A small indoor robot drives on two of these; 100,000 are needed a year. Distances run outward along the axle from the wheel's inner face.

- Axle: 8 mm journal up to 0, then 7.4 mm with flats 5.6 mm apart up to 11 mm, where it ends with an M3 thread. These two sizes hold at the end; a draft of 0.5° a side widens them to 7.6 and 5.8 mm at the journal.
- The bearing's outer face lies at -2 mm; a fixed 20 mm round housing, with a 14 mm bore, ends at -1 mm. Pet hair must be kept from the gap.
- A soft tyre, 90 mm across and 16.8 mm wide, is moulded onto the wheel afterwards.
- A 31 mm hub cap covers the screw. Two 6 mm wide hooks, opposite each other, catch an edge at 2 mm; two plain legs between them stand at 2 mm.
- Load: 180 N radially at 9.5 mm from a dog's paw; 0.17 N m peak torque; 60 rpm.

The paw's load acts at mid-width while the axle enters from one side, so the wheel must carry bending as well as weight. It is an ABS moulding: a dished web between hub and rim, with eight 1.2 mm ribs behind it and four short ribs round the hub, hidden by the cap.

The hub's flats take the torque. A 2 mm floor seats on the axle's end, where the M3 screw clamps it, so the wheel never rubs on the bearing. A thin ring stands 1.2 mm out from the inner face, just past the end of the fixed housing, to hold back hair.

Two flanges, 1.1 mm wide, bound the tyre's groove and give the steel of the tyre's mould edges to shut on. The groove's floor rises 0.7 mm toward the outer flange, which would otherwise stand on a thin wall. Two slides form the groove. Two windows in the hub floor let the cap's hooks through.

CAD program (CadQuery, mm):

```python
"""Wheel."""

import math
import cadquery as cq

WALL = 2.0
RIB_DRAFT = 0.75
RIB = 1.2
GAP = 0.3
PLAY = 0.2  # of a slip fit: twice what a moulding strays
WHEEL_X, WHEEL_W = 61, 19
RIM_R, FLANGE_W, OUTER_FLANGE_R, INNER_FLANGE_R = 42.6, 1.1, 43.9, 43.4
DISH_R, DISH_EDGE_Z, DISH_HUB_Z = 39.6, 15.4, 11
NECK_R = RIM_R + 0.7  # the tyre's seat rises to it, so that the outer flange stands on a full wall
TYRE_SEAT = [(RIM_R, FLANGE_W), (RIM_R, DISH_EDGE_Z - 0.5), (NECK_R, DISH_EDGE_Z + 1), (NECK_R, WHEEL_W - FLANGE_W)]
HUB_BORE_R = 15.75
HOOK_W = 6
HOOK_TURN = 45
WHEEL_RIBS, HUB_RIBS, HUB_RIB_Z = 8, 4, 9
BEARING_BORE = 8
BEARING_W = 5
SPACER_L = 4
BEARING_XS = (45, 45 + BEARING_W + SPACER_L)
AXLE_HEAD_D = 10.4
AXLE_END_X, AXLE_END_D, AXLE_FLATS = 72, 7.4, 5.6
AXLE_THREAD = 3
CLAMP_R = 10
SIDES = (-1, 1)


def tan(degrees):
    return math.tan(math.radians(degrees))


def pad(middle, foot, tip, length, width, turn):
    """A rib: length by width at its tip, wider toward its foot."""
    more = 2 * abs(tip - foot) * tan(RIB_DRAFT)
    return (
        cq.Workplane("XY", origin=(middle, 0, foot))
        .rect(length + more, width + more)
        .workplane(offset=tip - foot)
        .rect(length, width)
        .loft(ruled=True)
        .rotate((0, 0, 0), (0, 0, 1), turn)
    )


def outline(points):
    """A closed sketch; a point with a third number is rounded to that radius."""
    corners = [p[:2] for p in points]
    sketch = cq.Sketch().polygon(corners + corners[:1])
    for x, y, r in (p for p in points if len(p) > 2):
        sketch = sketch.reset().vertices(cq.selectors.NearestToPointSelector((x, y, 0))).fillet(r)
    return sketch.reset()


def turned(points):
    """A profile of (radius, z), revolved about z."""
    return cq.Workplane("XZ").placeSketch(outline(points)).revolve(360, (0, 0, 0), (0, 1, 0))


def flatted(foot, tip, d, flats):
    """A shaft end or its bore with two flats: d and flats at its tip, drafted toward its foot."""
    ends = []
    for z, more in ((foot, 2 * abs(tip - foot) * tan(0.5)), (tip, 0)):
        r, y = (d + more) / 2, (flats + more) / 2
        x = math.sqrt(r**2 - y**2)
        ends.append(
            cq.Workplane("XY", origin=(0, 0, z))
            .moveTo(-x, -y)
            .lineTo(x, -y)
            .threePointArc((r, 0), (x, y))
            .lineTo(-x, y)
            .threePointArc((-r, 0), (-x, -y))
            .close()
            .val()
        )
    return cq.Workplane(obj=cq.Solid.makeLoft(ends, True))


def hook_windows():
    return (
        cq.Workplane("XY", origin=(0, 0, -1))
        .pushPoints([(side * (HUB_BORE_R + 0.5), 0) for side in SIDES])
        .rect(5.6, HOOK_W + 1.4)
        .extrude(WALL + 1)
        .rotate((0, 0, 0), (0, 0, 1), HOOK_TURN)
    )


seat, nose = AXLE_END_X - WHEEL_X, BEARING_XS[1] + BEARING_W + GAP - WHEEL_X
wheel = turned([
    (INNER_FLANGE_R, 0), (INNER_FLANGE_R, FLANGE_W), *TYRE_SEAT,
    (OUTER_FLANGE_R, WHEEL_W - FLANGE_W), (OUTER_FLANGE_R, WHEEL_W, 0.6), (RIM_R - 0.4, WHEEL_W, 0.6), (RIM_R - 0.6, DISH_EDGE_Z + 1.4),
    (DISH_R + 1.2, DISH_EDGE_Z + 1.4, 0.8), (DISH_R, DISH_EDGE_Z, 0.8), (HUB_BORE_R + 0.1, DISH_HUB_Z, 0.5),
    (HUB_BORE_R, WALL), (6.1, WALL, 0.8), (5.9, seat + WALL, 0.5), (AXLE_THREAD / 2 + 0.2, seat + WALL), (AXLE_THREAD / 2 + 0.2, 0.3),
    ((BEARING_BORE + PLAY) / 2, 0.3), ((BEARING_BORE + PLAY) / 2, nose + 0.3), ((BEARING_BORE + PLAY) / 2 + 0.3, nose),
    (AXLE_HEAD_D / 2, nose), (AXLE_HEAD_D / 2 + 0.1, 0),
    (CLAMP_R + 1, 0), (CLAMP_R + 1.1, -1.2), (CLAMP_R + 2.2, -1.2), (CLAMP_R + 2.3, 0),  # lip against hair
    (HUB_BORE_R + 2.2, 0, 0.5), (HUB_BORE_R + 2.4, DISH_HUB_Z - 2.3, 0.8), (RIM_R - 2.7, DISH_EDGE_Z - 2.5, 0.8), (RIM_R - 2.4, 0, 0.4),
])
wheel = wheel.cut(flatted(0.3, seat, AXLE_END_D + PLAY, AXLE_FLATS + PLAY))

rib_space = turned([(HUB_BORE_R, 0), (RIM_R, 0), (RIM_R, DISH_EDGE_Z - 0.6), (HUB_BORE_R, DISH_HUB_Z - 1.2)])
for k in range(WHEEL_RIBS):
    angle, middle = (k + 0.5) * 360 / WHEEL_RIBS, (HUB_BORE_R + RIM_R) / 2
    rib = pad(middle, DISH_EDGE_Z, WALL, RIM_R - HUB_BORE_R - 2.2, RIB, angle)
    wheel = wheel.union(rib.intersect(rib_space))
for k in range(HUB_RIBS):  # under the cap, they brace the hub against a paw's weight
    angle, middle = k * 360 / HUB_RIBS, (HUB_BORE_R + 6) / 2
    wheel = wheel.union(pad(middle, WALL, HUB_RIB_Z, HUB_BORE_R - 5, RIB, angle))
wheel = wheel.cut(hook_windows())

result = wheel
```
